The front of our control cabinet is open between two side jambs, and its door needs something to close against at the bottom. Please design that piece.

Work from the top of the cabinet's floor plate. The jambs are 1.5 mm steel, flush at the front, with 460 between them. The door is a shallow pan, 480 wide. Its lower edge is 20 above the floor plate, and its rim lies flat against the cabinet's front. During assembly a 9 kg transformer is lifted in through the doorway and set down on the floor plate. The cabinet is welded up and then painted. It stands on castors in a workshop, so dust and the odd splash reach it. One per cabinet, 200 a year.

The door's rim needs a flat face level with the jambs, so the sill is a plain strip of the same 1.5 mm DC01, welded in between them. It is laser cut with no bends: it is welded to the jambs at both ends, and to the floor plate along its foot. If the transformer leans on its middle with its full weight, 88 N, a strip held at its ends alone bows by 3 to 5 and pulls taut between the jambs, at about 120 to 135 MPa, where DC01 may yield from 140, and at more if only its top edge takes the push. With the foot welded down, 88 N at one point of the top edge bends it by about 0.6, at about 120 MPa. The welds at its ends therefore run over its full height, and the one at its foot over its full length; they go on the inside, so that the front stays flat for the door's rim.

It is 460 long, to fill the gap, and 50 high. The door's edge is at 20, so the door laps it by 30, which covers the joint against dust and splashes. A higher sill would only make the 9 kg transformer harder to lift in.

Its top edge is where hands pass. The cut edges are therefore brushed to a 0.2 break before welding, which also helps the powder coat to hold there.

CAD program (build123d, mm):

```python
"""Cabinet sill."""

from functools import cache, wraps
from build123d import *

ADD = Mode.ADD
UP = (0, 0, 1)
REAR = (1, 0, 0)
FAR = (0, 1, 0)
SHEET = 1.5
SHEET_BREAK = 0.2
CABINET_Y = (945, 1495)
CABINET_SILL_H = 50


def span(size, middle=0):
    return middle - size / 2, middle + size / 2


def mid(reach):
    return sum(reach) / 2


def pad(sketch, axis, reach, mode=ADD, draft=0, edge=0, bevel=0):
    """Extrudes a sketch along an axis; the sketch shows the other two axes in the order x, y, z.
    With draft it narrows from the first limit to the second, where its edge is rounded or bevelled."""
    root, tip = reach if draft else sorted(reach)
    plane, way = {"X": (Plane.YZ.offset(root), REAR), "Y": (Plane.XZ.offset(-root), FAR), "Z": (Plane.XY.offset(root), UP)}[axis]
    step = Vector(way) * (tip - root)

    def tapered(face):
        solid = Solid.extrude_taper(face if face.normal_at().Z > 0 else -face, (0, 0, step.length), draft)
        if edge:
            solid = solid.fillet(edge, solid.faces().sort_by(Axis.Z)[-1].edges())
        if bevel:
            solid = solid.chamfer(bevel, None, solid.faces().sort_by(Axis.Z)[-1].edges())
        return plane * (solid if step.dot(plane.z_dir) > 0 else solid.mirror(Plane.XY))
    add([tapered(face) if draft else Solid.extrude(plane * face, step) for face in sketch.faces()], mode=mode)


def block(x, y, z, mode=ADD, r=0, axis="Z", **taper):
    """A box between the given limits, its edges along the axis rounded. A list of limits across the axis makes a pattern."""
    us, vs, reach = {"X": (y, z, x), "Y": (x, z, y), "Z": (x, y, z)}[axis]
    centres = {}
    for u in us if isinstance(us, list) else [us]:
        for v in vs if isinstance(vs, list) else [vs]:
            centres.setdefault((abs(u[1] - u[0]), abs(v[1] - v[0])), []).append((mid(u), mid(v)))
    with BuildSketch() as section:
        for size, places in centres.items():
            with Locations(*places):
                if r:
                    RectangleRounded(*size, r)
                else:
                    Rectangle(*size)
    pad(section.sketch, axis, reach, mode, **taper)


def faces_beside(part):
    """The faces that meet at each edge."""
    beside = {}
    for face in part.faces():
        for edge in face.edges():
            beside.setdefault(edge, []).append(face)
    return beside


def cut_edges(part):
    """The edges round both skins of a sheet piece, without those of small holes, bend reliefs and closed corners."""
    beside, skins, rims = faces_beside(part), list(part.faces().sort_by(SortBy.AREA)[-2:]), {}
    for face in skins:
        for edge in face.edges().filter_by(lambda e: e.length >= (80 if e.is_closed else 5)):
            for other in (f for f in beside[edge] if f not in skins):
                out, across = face.normal_at(edge @ 0.5), other.normal_at(edge @ 0.5)
                if out.dot(across) > 0.99:
                    skins.append(other)
                else:
                    rims[edge] = edge @ 0.5 + (out + across) / 2
    flat = len(skins) == 2
    return [edge for edge, before in rims.items() if flat or not part.is_inside(before)]


def brushed(make):
    """A sheet piece too large to tumble has its cut edges broken by the brush; as_cut gives it as it leaves the laser and the brake."""
    @cache
    @wraps(make)
    def finished():
        with BuildPart() as piece:
            add(make())
            chamfer(cut_edges(piece.part), SHEET_BREAK)
        return piece.part
    finished.as_cut = make
    return finished


@brushed
def make_cabinet_sill():
    with BuildPart() as sill:
        block((0, SHEET), span(CABINET_Y[1] - CABINET_Y[0] - 90), (0, CABINET_SILL_H))
    return sill.part


result = make_cabinet_sill()
```
